When a cleaning robot docks, fresh water enters through its rear wall. Design the fitting that takes it through.
1. The wall is plastic, 3.5 mm thick, with a 12.4 mm hole. A rubber washer, 12.2 by 28 by 2 mm, lies on its outside.
2. Outside, the dock's coupling slides over a round spigot of 11 mm and needs 9 mm of length. It does not always arrive quite in line.
3. Inside, a push-in elbow for 8 mm tube begins 14 mm from the wall's outer face and needs 14 mm of insertion.
4. Water comes at up to 6 bar; 13 litres should pass in about two minutes with 1 bar lost here.
5. It stays wet, and is docked several times a day.
6. It can be replaced without changing the wall. 1,000 are needed a year.

Everything here is round and on one axis, so it is turned from bar. Free-cutting brass resists water and threads cleanly.

The outer spigot is 11 mm across and 9 long, with a chamfered tip that leads the coupling on. An 18 mm flange presses the washer against the wall.

Behind it, 14 mm of M12 × 1 thread passes the 12.4 mm hole. The squeezed washer and the wall use about 5 mm of it, which leaves nearly 9 for a thin nut. The nut makes it replaceable.

The tail is an 8 mm spigot, 16 mm long and chamfered, so the elbow pushes straight on and no tube stub is needed. It enters the elbow by 14 mm.

The bore is 4 mm. With 1 bar across it, water passes at about 7 litres a minute, so 13 litres take just under two minutes. It leaves 2 mm of wall in the tail. At 6 bar the coupling is pushed off with 57 N, which the flange and nut carry easily.

CAD program (build123d, mm):

```python
"""Fill nipple. z points out of the robot; z = 0 is the flange's seat on the squeezed washer, 1.7 mm outside the wall's outer face."""

from build123d import *

def outline(plane, points):
    """A polygon; a corner (u, v, r) is rounded."""
    turn = sum(a[0] * b[1] - a[1] * b[0] for a, b in zip(points, points[1:] + points[:1]))
    with BuildSketch(plane) as s:
        Polygon(*[p[:2] for p in (points if turn > 0 else points[::-1])], align=None)
        for u, v, r in (p for p in points if len(p) == 3):
            fillet(s.vertices().sort_by_distance((u, v, 0))[0], r)
    return s.sketch


def half_section(points):
    """(diameter, z) corners of a round piece, to revolve about z."""
    return outline(Plane.XZ, [(d / 2, *rest) for d, *rest in points])


NIPPLE_BORE, NIPPLE_THREAD = 4, 14
NIPPLE_NOSE = [(9, 12), (11, 11), (11, 3), (17, 3), (18, 2.5), (18, 0)]
NIPPLE_TAIL = [(7, -30), (8, -28.5), (8, -NIPPLE_THREAD), (10.4, -NIPPLE_THREAD), (12, 0.8 - NIPPLE_THREAD), (12, 0)]  # M12 x 1

with BuildPart() as p:
    revolve(half_section([(NIPPLE_BORE, NIPPLE_NOSE[0][1]), *NIPPLE_NOSE, *NIPPLE_TAIL[::-1], (NIPPLE_BORE, NIPPLE_TAIL[0][1])]))

result = p.part
```
